Links a gripper's air piston to its two jaws: 2 mm down must push them 2 mm in opposite directions.
- Datum: middle of the head, on the rod's axis; X along jaw travel, Z up.
- Jaws: facing pockets with walls at Y ±1.64 leave the head 4.6 mm along X and 3.2 mm in height. Beyond them, slots 2.6 mm wide run to Y ±3.3 at 45°, rising toward +X in front and −X behind. Their centre lines cross the rod's axis 0.3 mm below the datum. The slots have 0.2 mm edge rebates.
- Guide: bush with a 3.0 mm bore and an O-ring, 2.8 × 1 mm.
- Piston: hub end at Z 8.9; blind pilot 2.5 mm wide and 3.4 mm deep, its mouth countersunk at 60° to 3.1 mm; 1.2 mm cross pin along Y at Z 10.2.
- 87 N down and 81 N up at 8 bar. The jaws' side forces also twist the head.
- Greased. 3,000 a year.

Sliding flanks and a rod that runs in a seal both want a hard, smooth surface. Rod and head are one piece of 16MnCr5, so no joint sits between them: the rod is turned, head and ribs are milled, and after case-hardening the rod, flanks and cheeks are ground. Tumbling rounds the edges.

The head is 4.0 × 3.2 × 2.6 mm. Its flat cheeks run 0.04 mm from the pocket walls and take the twist. A rib on each side, 2.56 mm wide, has 0.04 mm of play in its slot and ends 0.1 mm short of the slot's floor.

The rod is 2.97 mm thick. Above Z 8.9 it steps down over a 30° ramp to a 2.48 mm spigot, thinner than the seal's bore, so the edges of the cross hole can't cut the O-ring during assembly. The spigot bottoms in the pilot and takes the closing push directly; the pin carries the opening pull.

The part in build123d (millimetres):

```python
"""Wedge hook. Rod and head in one piece; the two ribs slope opposite ways"""

import math
from build123d import *

STROKE = 2.0  # of the piston and of each jaw
WEDGE_ANGLE = 45
LEAD_IN = 0.3
SEAL_RAMP = 30  # degrees, wherever a seal is pushed onto its seat
HOUSING_H = 12.8
ROD_BORE = 3.0
BUSH_H = 2.4
TAB_H = 8.2
SLOT_W = 2.6
HEAD_W, HEAD_H = 4.0, 2.6
HEAD_D, HOOK_D = 3.2, 6.4  # over its cheeks, over its ribs
RIB_DROP = 0.3  # the ribs cross the rod's axis below the head's middle
SLIDE_PLAY = 0.04
ROD_PLAY, SPIGOT_PLAY = 0.03, 0.02  # in the bush, in the piston
HOOK_Z = 8.3  # above the housing's underside when open
ROD_D = ROD_BORE - ROD_PLAY
RIB_W = SLOT_W - SLIDE_PLAY
PILOT_D = 2.5
PILOT_DEPTH = 3.4
CROSS_PIN_D = 1.2
CROSS_PIN_Z = 1.3
GUIDE_Z = TAB_H
JOINT_Z = GUIDE_Z + HOUSING_H
PISTON_Z = JOINT_Z + BUSH_H + STROKE
ROD_SHOULDER = PISTON_Z - GUIDE_Z - HOOK_Z
ROD_TOP = ROD_SHOULDER + PILOT_DEPTH


def ramp_length(rise):
    """How long a seal's lead-in is for that rise a side."""
    return rise / math.tan(math.radians(SEAL_RAMP))


with BuildPart() as hook:
    Box(HEAD_W, HEAD_D, HEAD_H)
    for face in (Plane.XZ, Plane.XZ.rotated((0, 0, 180))):
        with BuildSketch(face):
            Rectangle(HEAD_W, HEAD_H)
            with Locations((0, -RIB_DROP)):
                Rectangle(2 * HEAD_W, RIB_W, rotation=WEDGE_ANGLE, mode=Mode.INTERSECT)
        extrude(amount=HOOK_D / 2)

    # Rod; its spigot is thinner than the rod seal's bore, so the cross hole never meets the seal
    spigot = (PILOT_D - SPIGOT_PLAY) / 2
    with BuildSketch(Plane.XZ):
        Polygon((0, 0), (ROD_D / 2, 0), (ROD_D / 2, ROD_SHOULDER), (spigot, ROD_SHOULDER + ramp_length(ROD_D / 2 - spigot)),
                (spigot, ROD_TOP - LEAD_IN), (spigot - LEAD_IN, ROD_TOP), (0, ROD_TOP), align=None)
    revolve(axis=Axis.Z)
    with Locations((0, 0, ROD_SHOULDER + CROSS_PIN_Z)):
        Cylinder(CROSS_PIN_D / 2, ROD_D, rotation=(90, 0, 0), mode=Mode.SUBTRACT)

result = hook.part
```
